An inductive sensor at each end of a rail trolley looks down on a heating pipe and reports whether the trolley is in a row. This part holds it beside a frame beam that runs level along the trolley, its web upright. Take the beam's outer face and the plane of the sensor's back as datums. The sensor is 80 × 80 mm and 40 mm deep, weighs 0.4 kg and hangs below that plane, its centre 42 mm out from the beam. Two M5 screws come up through it, 32 mm to each side of centre along the beam. A 12 mm socket stands 14 mm up from the middle of its back and takes a plug from above. The sensing gap is 15 mm of a 50 mm range. A roller turns 55 mm from the sensor's centre along the beam. It is damp, and twine may tug at the cable. Each trolley has two, so 600 a year.

Four newtons hanging 42 mm out is no load to speak of; what counts is that a tug or a knock doesn't bend the sensor out of place. A single angle of 3 mm S235 does this, laser-cut, folded once and welded to the beam by its 30 mm upstand.

The shelf reaches 66 mm, which is 24 mm past the sensor's centre and beyond both screws. The sensor's outer edge can overhang, so the shelf needn't cover it. Along the beam the bracket is 84 mm wide: 2 mm more than the sensor on each side, and 13 mm clear of the roller. A 20 mm hole lets the 12 mm socket through with room around it. At 3 mm the sheet is too thin for a good M5 thread, so the two 6.4 mm holes take pressed-in nuts on top, and the screws go in from below.

The part in FreeCAD (millimetres):

```python
"""Sensor bracket. A pipe sensor hangs under it, beside the right beam"""

import math

import FreeCAD as App
import Part
from FreeCAD import Vector

SHEET = 3
BEAM_X = 233
CLINCH_HOLE = {4: 5.4, 5: 6.4, 6: 8.7}  # for self-clinching nuts, by thread
GAUGE = 550
SENSOR_FEET = [(0, -32), (0, 32)]
PIPE_SENSOR = (80, 80, 40)


def spots(centre, pattern, z):
    return [Vector(centre[0] + x, centre[1] + y, z) for x, y in pattern]


def holes(d, depth, *starts):
    return [Part.makeCylinder(d / 2, depth, start) for start in starts]


reach, half = GAUGE / 2 - BEAM_X, PIPE_SENSOR[1] / 2 + 2
length, height = reach + 24, 30
radius = SHEET  # inside the bend
bend = radius + SHEET  # outside the bend, and its centre in x and z


def point(x, z):
    return Vector(x, -half, z)


def on_bend(r):
    """The middle of the bend's arc of radius r."""
    middle = bend - r * math.sqrt(0.5)
    return point(middle, middle)


# The section of the bent sheet
section = Part.Wire([
    Part.LineSegment(point(0, height), point(0, bend)).toShape(),
    Part.Arc(point(0, bend), on_bend(bend), point(bend, 0)).toShape(),
    Part.LineSegment(point(bend, 0), point(length, 0)).toShape(),
    Part.LineSegment(point(length, 0), point(length, SHEET)).toShape(),
    Part.LineSegment(point(length, SHEET), point(bend, SHEET)).toShape(),
    Part.Arc(point(bend, SHEET), on_bend(radius), point(SHEET, bend)).toShape(),
    Part.LineSegment(point(SHEET, bend), point(SHEET, height)).toShape(),
    Part.LineSegment(point(SHEET, height), point(0, height)).toShape(),
])
p = Part.Face(section).extrude(Vector(0, 2 * half, 0))

p = p.cut(holes(20, SHEET, Vector(reach, 0, 0)))
p = p.cut(holes(CLINCH_HOLE[5], SHEET, *spots((reach, 0), SENSOR_FEET, 0)))

result = p
Part.show(result)
```
